This disc turns with the knob of a DC disconnector and winds the spring that snaps the contacts over. Travel is 45°, hand torque up to 2 N m. Datum: the knob's axis, y up, depths behind the mounting face, mm.

- Shaft: 6 square, ending 10.7 deep, its sides upright at the clockwise end of travel.
- Bush: bore 12.2, 4.5 deep, with a 12 x 1.5 O-ring. Rain must stop here.
- Spring: 19.2 outside, 10.3 long, middle 12.25 deep; parallel legs point down at x ±8.5.
- Indexing disc: face 17.6 deep, with a cup from radius 13.2 outward. It has a 130° slot about +y, radius 9.9 to 12.9, 2.2 thick; drive it there after 40°.
- Two catches: noses 6.5° above horizontal, left and right. Lift them from radius 16 past the 18.1 tooth at about 39°.
- Stops: below the axis, from radius 19.3 outward, set for a 6 mm lug.

−20 to 50 °C; 30,000 a year.

Hub, cam, spring cup and dog must keep their angles to each other, so they are one moulding in glass-filled PBT.

The 12 mm hub runs in the bush and the O-ring. Its square socket is blind: a 2 mm floor closes it, or water could follow the shaft past the seal. The socket tapers from 6.15 to 5.95 and wedges on the shaft, which stretches it at the floor by 0.05/6 = 0.83%. Its four corners have round reliefs, 1 mm across at the mouth and 0.8 at the floor. They about double the stretch, to 1.7%, and this PBT breaks at about 2.5%. A socket 0.05 narrower would be stretched by 0.1/6 = 1.7%, and sharp corners would at least double that: it could split, and a crack there would let rain past the seal.

The cam rises from radius 16 to 18.7 over 20°. That lifts a catch 0.6 clear of the tooth, and the last 2° of travel hold it there.

Below the disc, a cup of radius 10 to 12.8 surrounds the spring and stays 0.5 inside the neighbouring cup. The edges of its window, 19.2 apart, press on the legs. A dog 50° long stands in the 130° slot, so it is free for (130 − 50)/2 = 40° and then drives stuck contacts directly.

At the stops, 2 N m at radius 20.9 is 96 N. The lug's root sees 96 × 2.2/13.2 = 16 MPa.

CAD program (CadQuery, mm):

```python
"""Loading disc, drawn at mid-travel. z = 0 is the disc's underside, 6.9 behind the mounting face, and z points forward to the knob.
The hub runs in the bush and its O-ring, and goes on as the spring's arbor"""

import math
import cadquery as cq

DRAFT = 1
RIB_DRAFT = 0.6


def slope(degrees):
    return math.tan(math.radians(degrees))


def polar(r, degrees):
    return r * math.cos(math.radians(degrees)), r * math.sin(math.radians(degrees))


def corner_angle(a, b, opposite):
    """The angle between the sides a and b of a triangle."""
    return math.degrees(math.acos((a**2 + b**2 - opposite**2) / (2 * a * b)))


def sag(x, radius):
    """How far an arc has left its tangent, x from the apex."""
    return math.copysign(abs(radius) - math.sqrt(radius**2 - x**2), radius)


KNOB_TURN = 45
SHAFT = 6
SWITCH_WALL = 2
SWITCH_PLAY = 0.2
HUB = 12
BUSH = (18.5, 4.5)
SHAFT_GRIP = 10.5
RELIEF_R = 0.5
DISC_T = 2.2
LOADER_CUP = (10, 12.8)
CUP_DEPTH = 10.5
BASE_R = 16
CAM_R = 18.7
CAM_RAMP = 20
CAM_DWELL = 2
STOP_LUG = (6, 22.5)
DOG_ARC = 50
PIVOT_R = 22.4
PIVOT_ANGLE = 45
CATCH_REACH = 14
SNAP_WIRE = 2.2
SNAP_COIL_R = 8.5
LOADER_Z = -BUSH[1] - SWITCH_PLAY - DISC_T


def block(w, h, height, draft=DRAFT):
    """A drafted block that stands on z = 0."""
    lean = height * slope(draft)
    return (
        cq.Workplane("XY")
        .rect(w, h)
        .workplane(offset=height)
        .rect(w - 2 * lean, h - 2 * lean)
        .loft(ruled=True)
    )


def post(d, height, draft=DRAFT):
    return cq.Workplane(obj=cq.Solid.makeCone(d / 2, d / 2 - height * slope(draft), height))


NOSE_ANGLE = PIVOT_ANGLE - corner_angle(PIVOT_R, CAM_R, CATCH_REACH)


def disc(top_r, reach, ramp):
    """A base circle with a stop lug toward -y and a raised sector about it, whose top ends reach degrees past a catch's nose."""
    top, foot = polar(top_r, NOSE_ANGLE + reach), polar(BASE_R, NOSE_ANGLE + reach + ramp)
    middle = polar((top_r + BASE_R) / 2, NOSE_ANGLE + reach + ramp / 2)
    lug = (
        cq.Workplane("XY")
        .center(0, -STOP_LUG[1] / 2)
        .rect(*STOP_LUG)
        .extrude(DISC_T)
        .edges("|Z")
        .fillet(0.5)
    )
    return (
        cq.Workplane("XY")
        .moveTo(-top[0], top[1])
        .threePointArc((0, -top_r), top)
        .threePointArc(middle, foot)
        .threePointArc((0, BASE_R), (-foot[0], foot[1]))
        .threePointArc((-middle[0], middle[1]), (-top[0], top[1]))
        .close()
        .extrude(DISC_T)
        .union(lug)
    )


def spring_cup(inside, outside):
    """A wall round the snap spring, with a window toward -y whose edges both legs press on."""
    window = block(2 * SNAP_COIL_R + SNAP_WIRE, 2 * outside, CUP_DEPTH, -0.5).translate((0, -outside, 0))
    edge = 1 - outside + sag(SNAP_COIL_R + SNAP_WIRE / 2, outside)
    trim = (
        cq.Workplane("YZ")
        .polyline([
            (edge, 0),
            (edge + CUP_DEPTH * slope(DRAFT), CUP_DEPTH),
            (-2 * outside, CUP_DEPTH),
            (-2 * outside, 0),
        ])
        .close()
        .extrude(2 * outside, both=True)
    )
    return (
        post(2 * outside, CUP_DEPTH, RIB_DRAFT)
        .cut(post(2 * inside, CUP_DEPTH, -RIB_DRAFT))
        .cut(window)
        .cut(trim)
    )


def dog_sector(arc, grow):
    """A part of the loading disc's cup, about +y."""
    inside, outside = LOADER_CUP[0] - grow, LOADER_CUP[1] + grow
    start, end = 90 - arc / 2, 90 + arc / 2
    return (
        cq.Workplane("XY", origin=(0, 0, CUP_DEPTH))
        .moveTo(*polar(inside, start))
        .lineTo(*polar(outside, start))
        .threePointArc((0, outside), polar(outside, end))
        .lineTo(*polar(inside, end))
        .threePointArc((0, inside), polar(inside, start))
        .close()
        .extrude(DISC_T)
    )


top = -LOADER_Z - SWITCH_PLAY

hub = cq.Workplane("XY").circle(HUB / 2).extrude(top).faces(">Z").edges().chamfer(0.4)
underside = (
    spring_cup(*LOADER_CUP)
    .union(post(HUB, CUP_DEPTH))
    .union(dog_sector(DOG_ARC, -SWITCH_PLAY))
    .rotate((0, 0, 0), (0, 1, 0), 180)
)
bore = post(HUB - 2 * DISC_T, CUP_DEPTH + top - SHAFT_GRIP - SWITCH_WALL).translate((0, 0, -CUP_DEPTH))
socket = block(SHAFT + 0.15, SHAFT + 0.15, SHAFT_GRIP, 0.55)  # wedges on the shaft
relief, corner = post(2 * RELIEF_R, SHAFT_GRIP, 0.55), SHAFT / 2 - RELIEF_R / 4
for x in (-corner, corner):
    for y in (-corner, corner):
        socket = socket.union(relief.translate((x, y, 0)))  # round reliefs keep the corners from splitting
socket = (
    socket
    .rotate((0, 0, 0), (1, 0, 0), 180)
    .rotate((0, 0, 0), (0, 0, 1), KNOB_TURN / 2)  # how the shaft lies in a disc that stands at mid-travel
    .translate((0, 0, top))
)

result = (
    disc(CAM_R, CAM_DWELL - KNOB_TURN / 2, CAM_RAMP)
    .union(hub)
    .union(underside)
    .cut(bore)
    .cut(socket)
)
```
